The neck joins a robot's nodding display to its tilt drive, and should cover the slot it moves in. Distances are forward from the tilt axis, mm.

- Display: flat back at 48, held by four M3 screws from inside it, on a 30 mm square centred on the axis's height.
- Drive: a fork's end face at 39.5, 32.4 wide and 13 high, with holes for two 2.9 mm thread-forming screws at its mid-height, 11.5 to each side.
- Eight thin wires pass through the middle.
- The fixed pod behind has a round front of radius 35 about the axis. Its slot is 34.4 wide and reaches 44° up and down.
- Travel: 30° each way.
- Load: a 0.6 kg display; the drive slips at 1.2 N m.

Seen from all sides; 2,000 a year.

The fork's screws sit at mid-height, so 1.2 N m pries on half of 13 mm: 1.2 / 0.0065 = 185 N, or 92 N a screw. That asks for a stiff floor under the heads, so the neck is moulded in PA6-GF30.

A flared block fills the 8.5 mm between fork and display, 42 × 52 at the display. It is hollowed to walls of 2.5 to 3.5, thinned to 1.5 by the sunk panels, except for four corner bosses with holes for M3 inserts and a band 5 to 6 thick above and below the socket. A shallow socket centres the fork's end on a 2 mm floor, with a 13 × 8 window for the wires.

Behind it a curved shroud, 2 thick, runs at 37.5 inside radius, 2.5 clear of the pod. It is 40 wide and spans 76° up and down: 44 + 30, and 2 to spare. So it hides the slot over the whole travel; with 64°, an edge of the slot 10°, or 6 mm, wide would show at the full 30°. There the shroud's ends swing past the pod's round front and still clear the pod by 1.8. The shroud also reaches over the pod's upper shell, so the pod's designer is asked to have that shell fitted with the display nodded down the full 30°: moved 10 back as it lifts, it then passes the shroud's edge with 1 to spare.

The mould parts on the middle plane, since the shroud's curve draws sideways. Two slides form hollow and socket. Sunk panels on the sides are styling.

The part in CadQuery (millimetres):

```python
"""Neck. The origin is the middle of the tilt axis; x points backward, so the display's back lies at x = -48, and z points up."""

import math
import cadquery as cq

SIDES = (-1, 1)
DRAFT = 1
LEAST_DRAFT = 0.6


def tan(degrees):
    return math.tan(math.radians(degrees))


def polar(radius, degrees):
    return radius * math.cos(math.radians(degrees)), radius * math.sin(math.radians(degrees))


SCREEN_BACK = -48
SHROUD_R, SHROUD_T, SHROUD_ARC, SHROUD_HALF = 39.5, 2, 76, 20  # the arc hides the pod's slot (44 degrees) at full nod (30)
FLARE_BASE, FLARE_TIP, FLARE_DEPTH = (42, 52), (38, 24), 11.5  # width and height at the display and at the shroud
FLARE_PANELS, FLARE_PANEL_H = [(-47, -44.5, 20), (-43.5, -41, 19.4)], 18  # from x, to x and y: two sunk panels on each side, with a rib between them
INSERT_L = 4
FORK_HALF = 16.2
FORK_HIGH = 6.5
FORK_END = -39.5
FORK_SCREW_Y = 11.5
NECK_SQUARE = 30


def turned(profile):
    """A profile (r, y) revolved about y."""
    return cq.Workplane("XY").polyline(profile).close().revolve(360, (0, 0, 0), (0, 1, 0))


def block(plane, x0, x1, y0, y1, z0, z1, draft=DRAFT):
    """A block on a plane that has these sizes at z0 and narrows toward z1."""
    less = 2 * abs(z1 - z0) * tan(draft)
    wide, high = abs(x1 - x0), abs(y1 - y0)
    return (
        plane.workplane(offset=z0)
        .center((x0 + x1) / 2, (y0 + y1) / 2)
        .rect(wide, high)
        .workplane(offset=z1 - z0)
        .rect(wide - less, high - less)
        .loft(ruled=True)
    )


NECK_SCREWS = [(a * NECK_SQUARE / 2, b * NECK_SQUARE / 2) for a in SIDES for b in SIDES]


def flare(inset=0.0):
    sections = []
    for x, (wide, high), less in ((SCREEN_BACK, FLARE_BASE, 4 * inset), (SCREEN_BACK + 1, FLARE_BASE, 4 * inset),
                                  (SCREEN_BACK + FLARE_DEPTH - 2 * inset, FLARE_TIP, -inset)):
        y, z = wide / 2 - inset, (high - less) / 2
        points = [(-y, 0.4 - z), (0, -z), (y, 0.4 - z), (y, z - 0.4), (0, z), (-y, z - 0.4)]
        sections.append(cq.Wire.makePolygon([cq.Vector(x, *point) for point in points], close=True))
    return cq.Workplane(obj=cq.Solid.makeLoft(sections, True))


def neck_hollow():
    """Open toward the display, between the four bosses."""
    hollow = flare(2.5)
    for y, z in NECK_SCREWS:
        hollow = hollow.cut(block(cq.Workplane("YZ", origin=(SCREEN_BACK, 0, 0)),
                                  math.copysign(NECK_SQUARE / 2 - 4.2, y), 2 * y,
                                  math.copysign(NECK_SQUARE / 2 - 4.2, z), 2 * z, FLARE_DEPTH, -1))
    return hollow


NECK_FLOOR = 2


def neck_socket():
    """Takes the end of the fork; the wires and two screws pass its floor."""
    socket = block(cq.Workplane("YZ"), -FORK_HALF - 0.7, FORK_HALF + 0.7, -FORK_HIGH - 0.7, FORK_HIGH + 0.7, 20, FORK_END, LEAST_DRAFT)
    wires = block(cq.Workplane("YZ"), -6.5, 6.5, -3.5, 4.5, FORK_END, FORK_END - NECK_FLOOR)
    screws = (
        cq.Workplane("YZ", origin=(FORK_END, 0, 0))
        .pushPoints([(side * FORK_SCREW_Y, 0) for side in SIDES])
        .circle(1.6)
        .extrude(-NECK_FLOOR)
    )
    return socket.union(wires).union(screws)


def neck_insert_holes():
    """For M3 heat-set inserts."""
    return cq.Workplane("YZ", origin=(SCREEN_BACK, 0, 0)).pushPoints(NECK_SCREWS).circle(4 / 2).extrude(INSERT_L + 1)


inner, lean = SHROUD_R - SHROUD_T, SHROUD_HALF * tan(LEAST_DRAFT)
end = polar(SHROUD_R, 180 - SHROUD_ARC)[0]
neck = (
    turned([(inner - 1, -SHROUD_HALF), (SHROUD_R - lean, -SHROUD_HALF), (SHROUD_R, 0), (SHROUD_R - lean, SHROUD_HALF),
            (inner - 1, SHROUD_HALF)])
    .intersect(
        cq.Workplane("XY")
        .polyline([(end, 0), (end - 0.5, 30), (-60, 30), (-60, -30), (end - 0.5, -30)])
        .close()
        .extrude(50, both=True)
    )
    .union(flare())
    .cut(turned([(0, -30), (inner + 1.5 * lean, -30), (inner, 0), (inner + 1.5 * lean, 30), (0, 30)]))
    .cut(neck_hollow())
    .cut(neck_socket())
    .cut(neck_insert_holes())
)
for x0, x1, y in FLARE_PANELS:
    for side in SIDES:
        neck = neck.cut(block(cq.Workplane("XZ"), x0, x1, -FLARE_PANEL_H / 2, FLARE_PANEL_H / 2, side * (y + 2), side * y))

result = neck
```
